On a focusing drive, a knob on the left must turn a gear carrier on the right. This part joins them through the middle of the drive. Distances are from the drive's middle plane.
- It passes through a hollow shaft with a 5 mm bore, from 34.2 mm left to 49.4 mm right, and must turn freely in it
- A 3 mm shaft runs through its own centre and must never be pinched
- Right: a permanent joint in the carrier's 5 mm bore, from 49.6 to 54.6 mm
- Left: a slit hub with a 4.97 mm bore clamps it from 34.4 to 54.6 mm
- Torque: 3 N m when a hand forces a stop
- It also carries 38 to 95 N of tension from a friction brake

Between a 5 mm bore outside and a 3 mm shaft inside there is little room for metal. The tube is 4.96 mm outside and 3.2 mm inside, which leaves a 0.88 mm wall. The inner shaft has at least 0.1 mm of air all round, so the clamp can squeeze the tube slightly without touching it.

At 3 N m the shear stress is 3,000 x 2.48 / 49.1 = 150 MPa, where 49.1 mm⁴ is the tube's polar moment. That calls for a strong steel, so it is tempered 42CrMo4, turned and then ground outside for the running fit.

The right end grows to 5.03 mm over its last 5 mm and is knurled there. It presses into the carrier and carries both torque and tension. Both ends are chamfered to 4.4 mm to enter their bores. The whole tube is 109.2 mm long.

CAD program (FreeCAD, mm):

```python
"""Coarse tube."""

import FreeCAD as App
import Part
from FreeCAD import Vector

play = 0.04  # running fits, off the shaft
tight = 0.03
last_t = 6
tube_d, tube_bore, tube_y = 5, 3.2, 54.6
collar_y = 33.2
collar_t = 6.3
wave_gap = 2
brake_t = 1.5
brake_y = collar_y + collar_t + wave_gap
carrier_y = brake_y + brake_t
output_y = carrier_y + 0.4
cup_y = output_y + last_t + 0.2


def turned(*points):
    """A solid of revolution about z from its (diameter, z) corners."""
    corners = [Vector(d / 2, 0, z) for d, z in points]
    profile = Part.Face(Part.makePolygon(corners + corners[:1]))
    return profile.revolve(Vector(0, 0, 0), Vector(0, 0, 1), 360)


tube_seat = [(tube_d - 0.6, tube_y), (tube_d + tight, tube_y - 0.6), (tube_d + tight, cup_y)]

result = turned((tube_bore, tube_y), *tube_seat, (tube_d - play, cup_y), (tube_d - play, 0.5 - tube_y), (tube_d - 0.6, -tube_y), (tube_bore, -tube_y))
Part.show(result)
```
